This is the upper deck of a six-legged robot; 500 a year. Datum: body centre, y fore and aft.

- Yaw servos hang below, axes at (±60, ±120) and (±100, 0). Tails point inward, at 45° in the corners and along x in the middle.
- From each axis toward the tail: M2 holes at 22.5 and 30.5 (±13.5 across) and at 36 (±8). A raised panel, 20 wide and 2 high, ends at 32.5.
- Stay 15 mm inboard of each axis; the legs sweep there.
- End plates, 2 thick, have tabs 8.5 wide at (±13, ±96.5).
- Boards use M3 at (±35, ±20) and (±15, 50 and 70). Users' accessories need M3 on the same 10 mm grid.
- Two cables pass down near y = −80. Four pass near y = +80, where a power plug of 21 × 10.5 mm also comes up.

Each leg puts up to 1.0 N m into this plate and its twin, 32 mm below. Indoor use.

The plate has to tie six servos together and give users a grid. Everything on it is a hole or an edge, so I cut it flat by laser from 2 mm aluminium and need no tool. Tumbling takes the edge off the cable slots, and the plate is anodised black.

The load is small: 1.0 N m over the 34 mm between the plates' mid-planes is 29 N in the plane of each. So the outline follows the servos. Six arms, 38 mm wide, end 18 mm short of the yaw axes. Each is notched round the servo's panel with 0.3 mm of play, so the plate lies flat on the flanges.

M2 holes are 2.2 mm. The grid has 154 holes of 3.2 mm, at odd multiples of 5 mm in x and at whole tens in y, which puts the boards' screws on it too. The front cable slot is 20 × 10 mm. The rear one is 22 × 12 mm to pass the power plug. Tab slots have 0.3 mm of play.

The model, in FreeCAD:

```python
"""Top plate. z = 0 is its underside, 16 mm above the body's centre; x and y are the body's."""

import math
import FreeCAD as App
import Part
from FreeCAD import Vector

CORNER_HIP = (60, 120)
MIDDLE_HIP = 100
LEGS = {  # hip x, hip y, heading of the yaw servo; standing pose: yaw, slope of the knee servo
    "left front": (CORNER_HIP[0], -CORNER_HIP[1], -45, 20, -40),
    "left middle": (MIDDLE_HIP, 0, 0, 1, -48),
    "left rear": (CORNER_HIP[0], CORNER_HIP[1], 45, -15, -44),
    "right front": (-CORNER_HIP[0], -CORNER_HIP[1], 225, -18, -40),
    "right middle": (-MIDDLE_HIP, 0, 180, -1, -47),
    "right rear": (-CORNER_HIP[0], CORNER_HIP[1], 135, 18, -40),
}
M2_CLEAR = 2.2
M3_CLEAR = 3.2
FLANGE_PITCH, FLANGE_FIRST, FLANGE_ROW = 8, 6.5, 13.5
SIDE_HOLES = [(FLANGE_FIRST + k * FLANGE_PITCH, s * FLANGE_ROW) for k in range(4) for s in (1, -1)]
TAIL_HOLES = [(36, 8), (36, -8)]
PANEL_END = 32.5
PANEL_W = 20
PANEL_R = 2
YAW_HOLES = SIDE_HOLES[4:] + TAIL_HOLES
PANEL_PLAY = 0.3
PLATE_T = 2
SLOT_PLAY = 0.3
BODY_HALF_W, BODY_HALF_L = 44.5, 104
ARM_W, ARM_END, ARM_CUT, ARM_GUSSET = 38, 18, 2, 13  # ARM_END: short of the hip axis
GRID = 10
CABLE_SLOT, CABLE_SLOT_Y, CABLE_SLOT_CUT = (20, 10), 80, 2
POWER_SLOT = (22, 12)  # the rear slot passes the barrel plug
END_Y = 96.5
TAB_W = 8.5
TAB_X = 13


def corners(w, h):
    return [(a * w / 2, b * h / 2) for a in (1, -1) for b in (1, -1)]


def pin_field(columns, rows, pitch_x, pitch_y):
    return [((c - (columns - 1) / 2) * pitch_x, (r - (rows - 1) / 2) * pitch_y) for c in range(columns) for r in range(rows)]


def at(x, y, turn=0):
    return App.Placement(Vector(x, y, 0), App.Rotation(Vector(0, 0, 1), turn))


def spots(where, points):
    """Points of a part, as they lie when it stands at where = (x, y, turn)."""
    placed = [at(*where).multVec(Vector(x, y, 0)) for x, y in points]
    return [(p.x, p.y) for p in placed]


def upright_edges(shape):
    """The edges through the thickness of a plain prism, PLATE_T high."""
    return [e for e in shape.Edges if abs(e.CenterOfMass.z - PLATE_T / 2) < 1e-4]


def holes(points, diameter):
    return [Part.makeCylinder(diameter / 2, PLATE_T, Vector(x, y, 0)) for x, y in points]


SERVO_SEATS = [(x, y, heading + 180) for x, y, heading, _, _ in LEGS.values()]


def body_outline():
    """The six-armed outline that both body plates share, with the servos' notches and screw holes and the end plates' slots."""
    flank = ARM_W / 2 + ARM_GUSSET
    diagonal = ARM_W / 2 * math.sqrt(2)
    side_end = CORNER_HIP[1] - CORNER_HIP[0] + BODY_HALF_W - diagonal
    nose_half = BODY_HALF_L - (CORNER_HIP[1] - CORNER_HIP[0]) - diagonal
    tip = [(ARM_END + ARM_CUT, ARM_W / 2), (ARM_END, ARM_W / 2 - ARM_CUT), (ARM_END, ARM_CUT - ARM_W / 2), (ARM_END + ARM_CUT, -ARM_W / 2)]
    quarter = [*spots((MIDDLE_HIP, 0, 180), tip[2:]), (BODY_HALF_W + ARM_GUSSET, ARM_W / 2), (BODY_HALF_W, flank), (BODY_HALF_W, side_end),
               *spots((*CORNER_HIP, 225), tip), (nose_half, BODY_HALF_L)]
    half = quarter + [(-x, y) for x, y in reversed(quarter)]
    points = [Vector(x, y, 0) for x, y in half + [(-x, -y) for x, y in half]]
    outline = Part.Face(Part.makePolygon(points + points[:1])).extrude(Vector(0, 0, PLATE_T))
    outline = outline.makeFillet(1, upright_edges(outline))

    notch_w = PANEL_W + 2 * PANEL_PLAY
    notch = Part.makeBox(PANEL_END + PANEL_PLAY, notch_w, PLATE_T, Vector(0, -notch_w / 2, 0))
    notch = notch.makeFillet(PANEL_R, upright_edges(notch))
    cuts = []
    for seat in SERVO_SEATS:
        cuts.append(notch.transformed(at(*seat).toMatrix()))
        cuts += holes(spots(seat, YAW_HOLES), M2_CLEAR)
    slot_w, slot_h = TAB_W + SLOT_PLAY, PLATE_T + SLOT_PLAY
    for x, y in corners(2 * TAB_X, 2 * END_Y):
        cuts.append(Part.makeBox(slot_w, slot_h, PLATE_T, Vector(x - slot_w / 2, y - slot_h / 2, 0)))
    return outline.cut(cuts)


def cut_rectangle(width, height, cut):
    shape = Part.makeBox(width, height, PLATE_T, Vector(-width / 2, -height / 2, 0))
    return shape.makeChamfer(cut, upright_edges(shape))


field = [(x, y) for x, y in pin_field(8, 17, GRID, GRID) if abs(y) != CABLE_SLOT_Y or abs(x) > GRID]
field += pin_field(6, 2, GRID, 18 * GRID) + pin_field(2, 5, 9 * GRID, GRID)
cuts = holes(field, M3_CLEAR)
for slot, y in ((CABLE_SLOT, -CABLE_SLOT_Y), (POWER_SLOT, CABLE_SLOT_Y)):
    cuts.append(cut_rectangle(*slot, CABLE_SLOT_CUT).translated(Vector(0, y, 0)))
plate = body_outline().cut(cuts)

result = plate
Part.show(result)
```
